On this field robot each wheel hangs on a hollow welded leg. At the leg's foot a plate stands upright between hub motor and wheel hub, and carries both. Design that plate. Datum: the wheel's axle.

- Leg: steel side cheeks, 156 mm apart inside, reaching down to 22 mm above the axle. A steel web comes down to 80.4 mm above it.
- Motor: its 120 mm spigot, 14 long, passes the plate and must enter the hub's centring recess by at least 3 mm. Flange 154 across.
- Hub: flange 156 across, eight M6 threads on a 142 mm circle, the first 22.5° from vertical. The screws come from the motor's side.
- Load: 3 kN from the wheel, whose middle is 34 mm from the hub's face, and 400 N m of peak torque.
- Nothing may hang lower than 105 mm below the axle.

It is welded in before motor and hub arrive, and lives in mud. Yearly need: 400.

Motor and hub clamp this plate between them, so it needs flat faces and clearance holes but no fine fits. I laser-cut it from 10 mm S235, which welds to the leg.

Ten millimetres leave 4 mm of the motor's spigot for the hub's recess. The recess does the centring. The plate's bore need only let the spigot pass. At 120.2 mm it would leave 0.1 mm a side, which the laser's scatter, the pull of the welds and the paint against rust can use up. So I cut it to 121 mm, which leaves 0.5 mm a side; then a slight error in the welding doesn't push the drive off centre.

Eight 6.6 mm holes take the M6 screws. The peak torque puts 400 / 0.071 = 5.6 kN on the bolt circle, or 0.7 kN a screw. The wheel's 3 kN adds 3 / 8 = 0.4 kN, which makes 1.1 kN, and with its lever of 34 mm it pulls on the worst screw with another 0.4 kN. An M6 screw of class 8.8 clamps with about 9 kN, so at a friction of 0.15 the faces, kept free of paint, hold (9 - 0.4) x 0.15 = 1.3 kN a screw.

The lower half is round with a 78 mm radius. It backs the whole hub flange and hangs no lower than the hub. Above the axle the sides run straight, 156 mm apart and up to 80 mm, so that they lie along the cheeks for welding and end just under the web.

The model, in CadQuery:

```python
"""Hub plate, lying flat: the axle is the z axis, +x is up on the robot, the hub's side is z = 0 and the motor's side is the top."""

import cadquery as cq

LEG_W = 156
HUB_PLATE_T = 10
HUB_PLATE_TOP = 80
HUB_PLATE_BORE = 121  # passes the motor's 120 mm spigot with 0.5 a side
MOTOR_BOLT_R = 71
CLEAR = {3: 3.4, 4: 4.5, 5: 5.5, 6: 6.6, 8: 9}

plate = (
    cq.Workplane("XY")
    .moveTo(0, -LEG_W / 2)
    .lineTo(HUB_PLATE_TOP, -LEG_W / 2)
    .lineTo(HUB_PLATE_TOP, LEG_W / 2)
    .lineTo(0, LEG_W / 2)
    .threePointArc((-LEG_W / 2, 0), (0, -LEG_W / 2))
    .close()
    .extrude(HUB_PLATE_T)
    .faces(">Z")
    .workplane(origin=(0, 0, HUB_PLATE_T))
    .hole(HUB_PLATE_BORE)
    .polarArray(MOTOR_BOLT_R, 22.5, 360, 8)
    .hole(CLEAR[6])
)

result = plate
```
